If a crane's hoist rope goes slack it can jump off the boom, so a guide must cross above it near the end of the fourth section. Two side plates, each 12 mm thick and 198 mm apart, can be holed to suit. Take as datum the point midway between them, 85 mm ahead of the section's end and 40 mm above the level of its top plate; the 8 mm rope normally runs 27 mm below it. When the rope snatches tight it may press up on the middle with 700 N. Build 20 a year for outdoor work.

A rope that strikes its guide must not meet an edge, so a round bar suits better than a strip of plate. I saw it from 20 mm S355 bar; it needs no other shaping.

With 700 N in the middle of a free span of 198 mm, the bending moment is 700 × 198 / 4 = 34.7 N m. A 20 mm bar has a section modulus of 785 mm³, which gives 44 MPa. It therefore won't bend under a snatch.

At its normal height the rope passes 13 mm below the bar and doesn't rub. The bar is 228 mm long: 198 mm between the plates, 12 mm through each, and 3 mm proud at both ends. Those ends take a fillet weld from outside, where the torch reaches easily. Paint covers it after welding.

The model, in FreeCAD:

```python
"""Rope guide 4, with its middle on the datum. It is drawn upright along z; on the boom it lies level, from plate to plate."""

import FreeCAD as App
import Part
from FreeCAD import Vector

CRANE_WIDTH = [270, 246, 222, 198, 174]
COLLAR_CHEEK_T = 12
GUIDE_D = 20


def round_bar(diameter, length):
    return Part.makeCylinder(diameter / 2, length, Vector(0, 0, -length / 2))


k = 3

result = round_bar(GUIDE_D, CRANE_WIDTH[k] + 2 * COLLAR_CHEEK_T + 6)
Part.show(result)
```
